- Covers the top and both sides of a dispensing robot's arm against drips and fingers. It must come off without unwiring anything.
- Datum: the middle of the column's top; y back, z up.
- Beam: 73.4 mm wide, underside at z 0, with M3 threads in both sides at y -102, 16 and 134, z 4.5.
- Front plate: front face at y -125, top at z 47.5.
- Ram inside: top at z 43, moving along y.
- Head on the ram's front end: with the ram in, the head and its conduit fitting overhang the arm from z 52 up, back to y -59. The ram pulls out by 200 mm.
- Column: rear face at y 41.
- Tray behind the column: 73.4 mm wide, underside at z -53, rear face at y 161, lower rear corner radius 8 mm; M3 nuts in both sides at y 92, z -6.
- Conduit fitting on the tray: upright at x -13.5, y 144, 27.7 mm over its corners. It passes through the cover's top.
- 250 a year.

One sheet can close the top and both sides, so the cover is a single U of 1.2 mm DC01, laser cut, bent twice and powder coated. It is 286 mm long and 76 mm wide outside, which leaves 0.1 mm of play on each side of the beam in bare metal. Powder on the inner faces, 0.06 to 0.08 mm thick, takes most of that. At the tray, which is powder coated too, the thin sides spring out by up to 0.06 mm.

The top's inner face is at z 47.8, 4.8 mm above the ram. Ahead of the column's rear face the sides end level with the beam's underside. Behind it they reach down to z -53 and follow the tray's 8 mm corner. Sides 102 mm deep on a 76 mm wide U rule out a straight punch for the second bend: at 90° the first side would stand (102 - 76) / √2 = 18 mm across the punch's line. That bend is made on a folding machine, with an upper tool over 102 mm tall and under 73 mm deep, or with a gooseneck punch whose throat clears those 18 mm.

The conduit's fitting stays on the tray. A 29 mm slot in the top clears its corners and runs out through the rear edge, so the cover comes away past the conduit. The ram is first drawn out by 100 mm, which brings the head and its fitting 34 mm clear of the cover's front edge.

Four 3.4 mm holes in each side meet the threads in beam and tray.

CAD program (build123d, mm):

```python
"""Arm cover. One U over the beam; behind the column its sides reach down over the tray."""

from build123d import *

SHEET = 1.2                                   # thickness
CLEAR = {3: 3.4, 4: 4.5, 5: 5.5}
COLUMN_D = 82
ARM_HALF, ARM_FRONT, ARM_REAR, ARM_TOP, ARM_DROP, ARM_R, TRAY_R = 38, -125, 161, 49, -53, 7, 8
ARM_SCREWS_Y, ARM_SCREW_Z, TRAY_SCREW = (-102, 16, 134), 4.5, (92, -6)
ARM_FITTING, FITTING_ROOM = (-13.5, 144), 29
UP = (0, 0, 1)
RIGHT = (1, 0, 0)
BACK = (0, 1, 0)
HANGING = (Align.CENTER, Align.CENTER, Align.MAX)
CUT = Mode.SUBTRACT


def at(point, axis=UP, across=None):
    """A place whose z points along axis."""
    return Plane(point, across or (BACK if axis[0] else RIGHT), axis).location


def outline(*corners):
    """A face through corners (u, v) or (u, v, radius)."""
    with BuildSketch() as face:
        Polygon(*[c[:2] for c in corners], align=None)
        for u, v, radius in (c for c in corners if len(c) == 3):
            fillet(face.vertices().sort_by_distance((u, v, 0))[0], radius)
    return face.sketch


def both_sides(*corners):
    """The corners of a right half, followed by their mirror images."""
    return [*corners, *[(-c[0], *c[1:]) for c in reversed(corners)]]


def bent(*corners):
    """The section of a sheet: corners of its outer face, which turns left by right angles."""
    lefts = [Vector(a[1] - b[1], b[0] - a[0]).normalized() * SHEET for a, b in zip(corners, corners[1:])]
    shifts = [lefts[0], *[a + b for a, b in zip(lefts, lefts[1:])], lefts[-1]]
    inner = [(c[0] + s.X, c[1] + s.Y, *[r - SHEET for r in c[2:]]) for c, s in zip(corners, shifts)]
    return outline(*corners, *reversed(inner))


def along_x(face, start, end, mode=Mode.ADD):
    """Extrudes a face drawn in (y, z)."""
    extrude(Plane.YZ.offset(start) * face, end - start, RIGHT, mode=mode)


def along_y(face, start, end, mode=Mode.ADD):
    """Extrudes a face drawn in (x, z)."""
    extrude(Plane.XZ.offset(-start) * face, end - start, BACK, mode=mode)


def holes(d, depth, points, axis=UP):
    """Holes that start at points, on a face that looks along axis."""
    with Locations(*[at(p, axis) for p in points]):
        Cylinder(d / 2, depth, align=HANGING, mode=CUT)


def slots(length, width, depth, points, axis, way):
    """Round-ended slots that lie along way."""
    with BuildSketch() as face:
        SlotOverall(length, width)
    for p in points:
        extrude(at(p, axis, way) * face.sketch, -depth, mode=CUT)


with BuildPart() as cover:
    along_y(bent(*both_sides((ARM_HALF, ARM_DROP), (ARM_HALF, ARM_TOP, ARM_R))), ARM_FRONT, ARM_REAR)
    side = outline((ARM_FRONT, 0), (COLUMN_D / 2, 0), (COLUMN_D / 2, ARM_DROP), (ARM_REAR, ARM_DROP, TRAY_R), (ARM_REAR, ARM_TOP + 1), (ARM_FRONT, ARM_TOP + 1))
    along_x(side, -ARM_HALF - 1, ARM_HALF + 1, Mode.INTERSECT)
    holes(CLEAR[3], 2 * ARM_HALF, [(ARM_HALF, y, ARM_SCREW_Z) for y in ARM_SCREWS_Y] + [(ARM_HALF, *TRAY_SCREW)], RIGHT)
    slots(2 * (ARM_REAR - ARM_FITTING[1]) + FITTING_ROOM, FITTING_ROOM, SHEET, [(ARM_FITTING[0], ARM_REAR, ARM_TOP)], UP, BACK)

result = cover.part
```
